Eight times a year we need a bolting point for a diagonal brace on a gantry portal. The brace comes down at 45 degrees and ends in an upright foot, 160 wide, 120 high and 10 thick, with four 20 mm holes for M16 on 116 x 70. It bolts to the upright face of a 200 mm square tube with a 5 mm wall, closed at both ends. The foot's middle is 30 mm above the tube's, and the tube's corners are rounded by 10 mm. When the carriage overruns, the brace pushes or pulls with about 9 kN.

The brace pulls the joint off the tube with 9 kN x 0.71 = 6.4 kN, or 1.6 kN a bolt. That is little, but the 5 mm wall is too thin for an M16 thread and no nut can be placed inside.

I weld on a 20 mm plate of S235 with four M16 threads right through. A 30 mm bolt passes washer and foot and keeps 17 mm of thread.

The plate is as large as the foot, 160 x 120. Its upper edge then lies 90 mm above the tube's middle, just where the flat face ends, so the plate still bears fully and can be welded round. It is plasma cut with 12 mm corners, then drilled 14 mm and tapped before it is welded on. On the portal the tube's wall would stop the tap: even a bottoming tap, with about 4 mm of lead, would leave 20 - 4 = 16 mm of full thread, and the bolt goes in 17 mm. Bolts screwed in during welding keep the spatter out of the threads.

CAD program (build123d, mm):

```python
"""Brace pad."""

from types import SimpleNamespace as Sizes
from build123d import *

def grid(xs, ys):
    return [(x, y) for x in xs for y in ys]


def row(middle, pitch, count):
    return [middle + (k - (count - 1) / 2) * pitch for k in range(count)]


def square(centre, dx, dy):
    return grid(row(centre[0], dx, 2), row(centre[1], dy, 2))


TUBE = Sizes(w=80, h=200, wall=6, r=12)
HEAVY_T = 20
BRACE_FOOT = Sizes(w=160, h=120, t=10, holes=square((0, 0), 116, 70))
CUT = Mode.SUBTRACT


def pierce(points, d):
    with Locations(*points):
        Circle(d / 2, mode=CUT)


w = BRACE_FOOT.w
h = BRACE_FOOT.h
t = HEAVY_T
points = BRACE_FOOT.holes
hole = 16

with BuildPart() as plate:
    with BuildSketch():
        RectangleRounded(w, h, TUBE.r)
        pierce(points, hole)
    extrude(amount=t)

result = plate.part
```
